Swarf and dropped screws must not fall into the carriage of a linear axis, where its sealing strip is lifted. The part that closes it rests on the table at z = 0. Four pads, 22 x 7 with 2 mm corners, centred at (±21, ±20), must come through it to carry tooling at z = 3.5, and a 2 mm sensor flag has to fit on top of it below that level. M2 threads wait at (0, -20) and (±4.5, 20). Strip guides reach x = ±42.2, and the arched strip rises to z = -0.9. The body passing beneath is 54 wide with its top at z = -6.5. The cover gets knocked and wiped in daily use. Build rate is 500 a year.

Only 1.5 mm is free between the table and the flag's underside, so this is a sheet part. At 0.8 mm the pads stand 2.7 proud and the flag stays 0.7 below the tooling. Stainless 304 takes knocks and wiping without a coating to chip.

A laser cuts a flat cross with its windows and holes, and four folds turn it into a shallow lid, 88 x 54 and 6 high. The corners stay open, which saves welding. The skirts end 5.2 below the table's seat, 1.3 above the body's top, low enough to turn falling swarf away without rubbing.

Inside, the length is 86.4, so the strip guides clear the end walls by 1 mm. The windows leave 0.3 round each pad. The top is flat and clears the arched strip by 0.9.

The part in CadQuery (millimetres):

```python
"""Carriage cover."""

import cadquery as cq

BODY_W = 54
HALF_W = BODY_W / 2
CLEARANCE = {2: 2.4, 3: 3.4, 4: 4.5}
PAD_L = 22
PAD_W = 7
PAD_R = 2
PAD_PITCH, PAD_SPAN = 42, 40
HOOD_L, HOOD_H, HOOD_T, HOOD_R = 88, 6, 0.8, 0.8
HOOD_PLAY = 0.3  # round each pad
FLAG_SCREW_SPAN = 9
FLAG_SCREWS = [(side * FLAG_SCREW_SPAN / 2, PAD_SPAN / 2) for side in (-1, 1)]  # they hold the cover too
HOOD_SCREWS = [(0, -PAD_SPAN / 2), *FLAG_SCREWS]


def hood_section(plane, width):
    """A channel of the carriage cover's sheet, open downward; y = 0 is the underside of its top."""
    x = width / 2
    bend = HOOD_R + HOOD_T
    return (
        cq.Workplane(plane)
        .moveTo(-x, HOOD_T - HOOD_H)
        .lineTo(-x, -HOOD_R)
        .tangentArcPoint((bend, bend))
        .lineTo(x - bend, HOOD_T)
        .tangentArcPoint((bend, -bend))
        .lineTo(x, HOOD_T - HOOD_H)
        .lineTo(x - HOOD_T, HOOD_T - HOOD_H)
        .lineTo(x - HOOD_T, -HOOD_R)
        .tangentArcPoint((-HOOD_R, HOOD_R))
        .lineTo(-x + bend, 0)
        .tangentArcPoint((-HOOD_R, -HOOD_R))
        .lineTo(-x + HOOD_T, HOOD_T - HOOD_H)
        .close()
    )


bend = HOOD_R + HOOD_T
pads = (
    cq.Workplane("XY")
    .rarray(PAD_PITCH, PAD_SPAN, 2, 2)
    .rect(PAD_L + 2 * HOOD_PLAY, PAD_W + 2 * HOOD_PLAY)
    .extrude(HOOD_T)
    .edges("|Z")
    .fillet(PAD_R + HOOD_PLAY)
)
screws = cq.Workplane("XY").pushPoints(HOOD_SCREWS).circle(CLEARANCE[2] / 2).extrude(HOOD_T)

hood = (
    hood_section("YZ", BODY_W)
    .extrude(HOOD_L / 2 - bend, both=True)
    .union(hood_section("XZ", HOOD_L).extrude(HALF_W - bend, both=True))
    .cut(pads)
    .cut(screws)
)

result = hood
```
